- What it does: a blow on it pushes a latch back and releases a toy robot's head.
- Depths are measured forward from the torso's seam, heights from the floor (mm). All is symmetric about the centre plane.
- Frame in front: from 32.5 to 36 deep. Opening from height 71.8 to 86.0, 11 wide at the bottom, 16 at its widest.
- Torso pocket behind: floor at 28. Between heights 79.6 and 86.1 it is 19.4 wide.
- Return spring: 5 outside, 4.4 inside, at height 77.3. It stands on the pocket floor and is 8.2 long at rest, pressing with 0.6 N.
- Latch: a tongue 5 wide and 2.2 thick, heights 82.3 to 84.5, ending at depth 36.2. It must follow the button both ways. It releases after 1.7 and may travel 2.5.
- Load: 60 N press, without harm to the latch.
- It must not come out of the frame.
- 200,000 a year.

A hard press must end on the torso and not in the latch. So I make the button a hollow cup whose rim lands on the pocket floor after 2.5 mm. Its 1.2 mm wall has roughly 58 mm² of section, and 60 N gives about 1 MPa. The face bears more, because it bends: as a plate some 12 mm across, held at its edges and pressed in the middle by a fingertip, it sees about 0.75 × 60 / 2² = 11 MPa at those edges, and at most 17 MPa where the relief leaves 1.65 mm. Under the fingertip, which spreads the load over more than 4 mm, it sees less.

ABS yields near 40 MPa, so it bears this short press, and it suits a visible moulding. The outline leaves 0.3 mm to the frame all round. The face is 2 mm thick and stands at 38.2 mm, 2.2 mm proud, so a blow meets the button before the frame. A flat blow wider than the opening stops on the frame after those 2.2 mm, 0.5 mm past the point where the latch lets go. With a 1.5 mm face at 37.7 mm it would stop just there, after 1.7 mm, and leave nothing for tolerances.

Two lugs, 18.6 mm across in all, sit behind the frame and keep the button in. They lie where the pocket is wide.

Inside, a 4 mm spigot centres the spring against the 2 mm thick face. Above it a block has a socket 5.1 by 2.3 mm and 3 mm deep. The latch's tongue is cemented there, so the return spring brings the latch back too. The socket's 5.1 by 2.3 mm cut runs out to the rim, which leaves 0.05 mm above the tongue. Without that, the cup's top wall would come down to height 84.45 at the socket's mouth, 0.05 mm below the tongue's top, and the tongue would catch on its way in.

Shallow relief on the face is decoration.

The model, in OpenSCAD:

```openscad
// Chest button. X runs across, Y is the height above the floor, Z the depth forward of the torso's seam.

$fn = 96;
eps = 0.01;

WALL = 1.2;
DRAFT = 1;
RIB_DRAFT = 0.6;
GLUE_PLAY = 0.1;
CHEST_FRONT = 32.5;
BUTTON_OUTLINE = [[5.3, 72.1], [6.8, 73.6], [7.7, 84.1], [6.1, 85.7]];
BUTTON_FACE = 38.2;  // 2.2 proud of the frame: a flat blow frees the latch with 0.5 to spare
BUTTON_WALL = 2;
BUTTON_TRAVEL = 2.5;
POCKET_FLOOR = 28;
BUTTON_SPRING_Z = 77.3;
LATCH_Z = 82.3;
LATCH_T = 2.2;
TONGUE_WIDTH = 5;

ceiling = BUTTON_FACE - BUTTON_WALL;
back = POCKET_FLOOR + BUTTON_TRAVEL;

// The whole of an outline that is symmetric about X = 0, from its right half, bottom to top.
function both(points) = concat(
    points,
    [for (k = [len(points) - 1 : -1 : 0]) if (points[k].x != 0) [-points[k].x, points[k].y]]
);

function box(x0, x1, y0, y1) = [[x0, y0], [x1, y0], [x1, y1], [x0, y1]];

function around(at, width, height) =
    box(at.x - width / 2, at.x + width / 2, at.y - height / 2, at.y + height / 2);

function unit(v) = v / norm(v);

// A counterclockwise outline moved inward, with mitred corners.
function inset(points, by) = let (n = len(points)) [
    for (k = [0 : n - 1])
        let (
            a = unit(points[k] - points[(k + n - 1) % n]),
            b = unit(points[(k + 1) % n] - points[k])
        )
        points[k] + [-a.y - b.y, a.x + b.x] * by / (1 + a * b)
];

// A flat-sided loft through [Z, outline] levels, lowest first, with the same number of corners.
module facets(levels) {
    n = len(levels[0][1]);
    last = len(levels) - 1;
    polyhedron(
        points = [for (level = levels) for (p = level[1]) [p.x, p.y, level[0]]],
        faces = concat(
            [[for (k = [0 : n - 1]) k]],
            [[for (k = [n - 1 : -1 : 0]) last * n + k]],
            [for (i = [0 : last - 1]) for (k = [0 : n - 1])
                let (a = i * n + k, b = i * n + (k + 1) % n)
                for (side = [[a, a + n, b + n], [a, b + n, b]]) side]
        )
    );
}

// An outline extruded from z0 to z1, narrowing by its draft.
module pad(points, z0, z1, lean = DRAFT) {
    far = inset(points, abs(z1 - z0) * tan(lean));
    facets(z0 < z1 ? [[z0, points], [z1, far]] : [[z1, far], [z0, points]]);
}

// An inside rib that has its outline at the tip and thickens toward the wall.
module rib(points, tip, root) {
    pad(points, tip, root, -RIB_DRAFT);
}

module button_skin() {
    face = BUTTON_FACE;
    outline = both(BUTTON_OUTLINE);
    fields = [
        both([[3.7, 82.3], [5, 85.4]]),
        both([[3.6, 75.2], [5, 77], [5, 79.4], [3.8, 81.2]]),
        both([[3.2, 72.6], [2.2, 74.5], [1.1, 74.5], [0, 73.5]])
    ];
    difference() {
        union() {
            facets([[back, outline], [face - 0.7, inset(outline, 0.1)], [face, inset(outline, 0.8)]]);
            pad(box(-9.3, 9.3, 80, 84), back, CHEST_FRONT - 0.03);  // lugs behind the frame
        }
        for (points = fields)
            pad(points, face + 0.1, face - 0.35, 25);
    }
    pad(both([[4, 76.3], [0, 80.7]]), face - 0.4, face, 30);
}

difference() {
    union() {
        difference() {
            button_skin();
            pad(inset(both(BUTTON_OUTLINE), WALL), back - eps, ceiling);
        }
        // spigot for the spring and socket for the latch
        translate([0, BUTTON_SPRING_Z, ceiling - 2])
            cylinder(h = 2 + eps, r1 = 2 - 2 * tan(6), r2 = 2 + eps * tan(6));
        rib(box(-3.7, 3.7, LATCH_Z - 1.1, 85), back + 2.7, ceiling + eps);
    }
    // the socket is cut from the rim, so that the tongue clears the cup's top wall
    pad(around([0, LATCH_Z + LATCH_T / 2], TONGUE_WIDTH + GLUE_PLAY, LATCH_T + GLUE_PLAY), back - eps, ceiling, 0);
}
```
